This is the floor of a 60 kg wheeled robot; everything bolts to it. Five a year, dry indoor use. Datum: robot's centre, +y rearward, mm.

- Wheel bearing blocks: M6 from below on 28 × 50, round (±206, −118). Each block starts at x 172; its wheel brings up to 300 N at x 267.5.
- Deck posts, M8: (±152, −58 and 84).
- Castors, M6 on 48 square from below: (±125, 232) and (0, −236), the last with a 34 barrel rising through.
- Electrics pillars, M5: (±150, 110 and 192).
- Charging contacts, M8: (±62, −218).
- Scanners below, M3 on 46 square: (±112, −168), (0, 262); leads go up.
- Floor sensors below, two M4 36 apart, 6 ahead of (±182, −232), (±72, 294), turned outward 15° and 20°; leads go up 44 behind these points.
- Battery runners, 4.2 screws: (±131, −20, 80, 180).
- Cover rails, likewise: (±45 and ±100, −239), (0 and ±36, 302).

The wheels' inner faces are at x ±245.

Every neighbour sits on one of two parallel faces, so a flat plate does the job. I laser cut it from 6.35 mm 6061-T6 and drill and tap its threads in a jig.

The wheel load sets the bending, which grows past the block until the robot's weight comes down on the plate, at the posts and the battery runners. Taken all at the runners, the worst case, it is 300 N × (267.5 − 131) mm = 41 N m. If only a 150 mm strip carries it, the stress is 41,000/(150 × 6.35²/6) ≈ 41 MPa, which is low for this alloy. The thickness also gives the castors' M6 screws a full diameter of thread, so they need no nuts under the battery.

Blocks, posts, pillars, runners and rails get clearance holes, because their screws come up from below into them. Castors, scanners and floor sensors hang from threads in the plate. Holes of 22 and 16 mm let the sensor leads up, and one of 34.5 mm clears the nose castor's barrel.

The outline is 476 mm wide, which leaves 7 mm to each wheel, and its corners are rounded to 12 mm.

The model, in CadQuery:

```python
"""Chassis plate."""

import math
import cadquery as cq

AXLE_Y = -118
CLEAR = {2: 2.4, 2.5: 2.9, 3: 3.4, 4: 4.5, 5: 5.5, 6: 6.6, 8: 9}
PLATE = 6.35
CHASSIS = [(36, -268), (60, -250), (212, -250), (238, -216), (238, -40), (222, 40), (200, 170), (164, 266), (84, 318)]
BLOCK_X = 172
BLOCK_L = 68
BLOCK_FEET = (28, 50)
CASTORS = [(125, 232), (-125, 232)]
CASTOR_SQUARE = 48
NOSE_Y = -236
NOSE_BARREL = (34, 64)
CONTACTS, SCANNERS, SCANNER_SQUARE = [(62, -218), (-62, -218)], [(112, -168), (-112, -168), (0, 262)], 46
FLOOR_SENSORS = [(182, -232, 15), (-182, -232, -15), (72, 294, 160), (-72, 294, -160)]  # x, y, turn from straight ahead
SENSOR_SCREWS = [(18, -6), (-18, -6)]
SENSOR_LEAD = 44
BATTERY_Y = 80
RUNNER_X = 131
RUNNER_SCREWS = (-100, 0, 100)
POSTS = [(152, -58), (-152, -58), (152, 84), (-152, 84)]
FRONT_RAIL = [(x, -239) for x in (-100, -45, 45, 100)]
REAR_RAIL = [(x, 302) for x in (-36, 0, 36)]
TRAY_PILLARS = [(x, y) for x in (150, -150) for y in (110, 192)]


def flipped(points):
    return [(-x, y) for x, y in points]


def turned_by(angle, places, centre=(0, 0)):
    c, s = math.cos(math.radians(angle)), math.sin(math.radians(angle))
    return [(centre[0] + x * c - y * s, centre[1] + x * s + y * c) for x, y in places]


def corners(w, h, centre=(0, 0)):
    return [(centre[0] + i * w / 2, centre[1] + j * h / 2) for j in (-1, 1) for i in (-1, 1)]


def both(*places):
    return [(way * a, b) for a, b in places for way in (1, -1)]


def symmetric(half):
    return half + flipped(half[::-1])


BLOCK_HOLES = [p for way in (1, -1) for p in corners(*BLOCK_FEET, (way * (BLOCK_X + BLOCK_L / 2), AXLE_Y))]
RUNNER_HOLES = both(*((RUNNER_X, BATTERY_Y + y) for y in RUNNER_SCREWS))
SCANNER_SCREWS = [p for at in SCANNERS for p in corners(SCANNER_SQUARE, SCANNER_SQUARE, at)]

part = (
    cq.Workplane("XY")
    .polyline(symmetric(CHASSIS))
    .close()
    .extrude(PLATE)
    .edges("|Z")
    .fillet(12)
    .faces(">Z")
    .workplane(origin=(0, 0, 0))
    .pushPoints(BLOCK_HOLES)
    .hole(CLEAR[6])
    .pushPoints(POSTS + CONTACTS)
    .hole(CLEAR[8])
    .pushPoints(TRAY_PILLARS)
    .hole(CLEAR[5])
    .pushPoints(FRONT_RAIL + REAR_RAIL + RUNNER_HOLES)
    .hole(CLEAR[4])
    .pushPoints([p for at in CASTORS + [(0, NOSE_Y)] for p in corners(CASTOR_SQUARE, CASTOR_SQUARE, at)])
    .hole(6)
    .pushPoints([(0, NOSE_Y)])
    .hole(NOSE_BARREL[0] + 0.5)
    .pushPoints(SCANNER_SCREWS)
    .hole(3)
    .pushPoints(SCANNERS)
    .hole(22)
)
for *at, turn in FLOOR_SENSORS:
    part = part.pushPoints(turned_by(turn, SENSOR_SCREWS, at)).hole(4)
    part = part.pushPoints(turned_by(turn, [(0, SENSOR_LEAD)], at)).hole(16)

result = part
```
